At the end of a cable arm's support, a small bracket links the flat sliding strip to an upright rail clip. 100,000 a year.

Datum is the foot's pivot, with z = 0 the lowest level allowed. The strip lies from z = 2.6 to 3.6 and turns on a rivet whose 4 mm shank is fast in your part. A wave washer needs 0.8 mm of height between you and the strip.

The clip's flat face is at y = 17.2 and turns 180° about a horizontal axis at z = 28.4. Its rivet has a 5 mm shoulder that turns in your part, with a wave washer in a 0.6 mm gap. A hook on the clip, 13 mm wide and bent with 1 mm inside radius, passes round the axis at 18.2 mm radius and behind you, up to y = 13.9. It must pass over the top and be stopped just past level on either side.

A spring tooth 4.6 mm wide and 0.5 thick locks the clip at both ends, 12 mm from the axis. The support brings up to 18 N down.

Two pivots at right angles need a foot and an upright, so this is one bent piece of 1.2 mm galvanised steel from a progressive die. With 18 N acting about 15 mm from the upright, the 35 mm wide bend sees 270/(35 × 1.2²/6) = 32 MPa.

The upright's inner face is at y = 14.2, just clear of the hook. Above the axis it is a half disc of 17.5 mm radius, which the hook can pass over. Below, the sides run straight down, and the hook, whose inside bend comes in to 17.9 mm radius at the upright's inner face, meets them about 3° past level.

Both pivots sit on embossed pads, 0.6 mm high on the foot and 1.2 on the upright. They fill the distance to strip and clip and leave exactly the washers' gaps. The hole is 4.1 mm in the foot, where the rivet is fast, and 5.2 in the upright, where the shoulder turns.

Two slots, 1.6 × 5 mm, stand 12 mm either side of the axis for the tooth. The foot's front corners are rounded, and two 2 mm gauge holes are pierced in the upright.

CAD program (FreeCAD, mm):

```python
"""Swivel bracket."""

import math

import FreeCAD as App
import Part
from FreeCAD import Vector

SHEET, BEND = 1.2, 1.0  # galvanised sheet, inside radius
PLAY = 0.2
PIN_D = 4
PIN_HOLE = PIN_D + 0.1
LINK_H = 32
FORK_H = LINK_H + 2 * (SHEET + PLAY)
UPRIGHT_R, UPRIGHT_Y, FOOT_FRONT, FOOT_R = 17.5, 14.2, 13, 12
PAD_D, PAD_H, WAVE_GAP = 10, 1.2, 0.6  # room for a wave washer
SHOULDER_D = 5
SHOULDER_L = SHEET + WAVE_GAP
TOOTH_R = 12
TOOTH_SLOT = (1.6, 5)
GAUGE_HOLES, GAUGE_HOLE_D = [(0, 11), (-10, -9)], 2  # in the upright, from its middle
BAR_T = 1
BAR_H = 8.4
Z_BAR = PLAY
Z_EXT = Z_BAR + BAR_T + PLAY
Z_SLIDER = Z_EXT + BAR_T + PLAY
FOOT_PAD_H = Z_SLIDER + BAR_T - SHOULDER_L - SHEET
RIDE = 2.4
Z_MID = Z_BAR + BAR_H + RIDE + FORK_H / 2

X, Y, Z = Vector(1, 0, 0), Vector(0, 1, 0), Vector(0, 0, 1)
foot = Vector(0, 0, 0)
upright = Vector(0, UPRIGHT_Y, Z_MID)

# bent strip with rounded front corners
bend_axis = Vector(-UPRIGHT_R, UPRIGHT_Y - BEND, SHEET + BEND)
diagonal = Vector(0, math.sqrt(0.5), -math.sqrt(0.5))
outer = [bend_axis + d * (BEND + SHEET) for d in (-Z, diagonal, Y)]
inner = [bend_axis + d * BEND for d in (Y, diagonal, -Z)]
top = Z_MID + UPRIGHT_R
profile = Part.Wire([
    Part.LineSegment(Vector(-UPRIGHT_R, -FOOT_FRONT, 0), outer[0]).toShape(),
    Part.Arc(*outer).toShape(),
    Part.makePolygon([
        outer[2],
        Vector(-UPRIGHT_R, UPRIGHT_Y + SHEET, top),
        Vector(-UPRIGHT_R, UPRIGHT_Y, top),
        inner[0],
    ]),
    Part.Arc(*inner).toShape(),
    Part.makePolygon([
        inner[2],
        Vector(-UPRIGHT_R, -FOOT_FRONT, SHEET),
        Vector(-UPRIGHT_R, -FOOT_FRONT, 0),
    ]),
])
bracket = Part.Face(profile).extrude(X * (2 * UPRIGHT_R))
front_corners = [
    e for e in bracket.Edges
    if e.BoundBox.YMax < -FOOT_FRONT + 0.01 and e.BoundBox.ZLength > SHEET / 2
]
bracket = bracket.makeFillet(FOOT_R, front_corners)

# round top of the upright
left, right = upright - X * UPRIGHT_R, upright + X * UPRIGHT_R
rise = Z * (UPRIGHT_R + 1)
corners = Part.Face(Part.Wire([
    Part.Arc(left, upright + Z * UPRIGHT_R, right).toShape(),
    Part.makePolygon([right, right + rise, left + rise, left]),
])).extrude(Y * SHEET)
teeth = [
    Part.makeBox(
        TOOTH_SLOT[0], SHEET, TOOTH_SLOT[1],
        upright + Vector(x - TOOTH_SLOT[0] / 2, 0, -TOOTH_SLOT[1] / 2),
    )
    for x in (-TOOTH_R, TOOTH_R)
]
gauge_holes = [
    Part.makeCylinder(GAUGE_HOLE_D / 2, SHEET, upright + Vector(x, 0, z), Y)
    for x, z in GAUGE_HOLES
]
for cutter in [corners] + teeth + gauge_holes:
    bracket = bracket.cut(cutter)

# pressed pads with their holes
for origin, normal, height, hole in (
    (foot, Z, FOOT_PAD_H, PIN_HOLE),
    (upright, Y, PAD_H, SHOULDER_D + PLAY),
):
    dimple = Part.makeCone(PAD_D / 2 + height, PAD_D / 2, height, origin, normal)
    pad = dimple.translated(normal * SHEET)
    bore = Part.makeCylinder(hole / 2, SHEET + height, origin, normal)
    bracket = bracket.fuse(pad).cut(dimple).cut(bore)

result = bracket.removeSplitter()
Part.show(result)
```
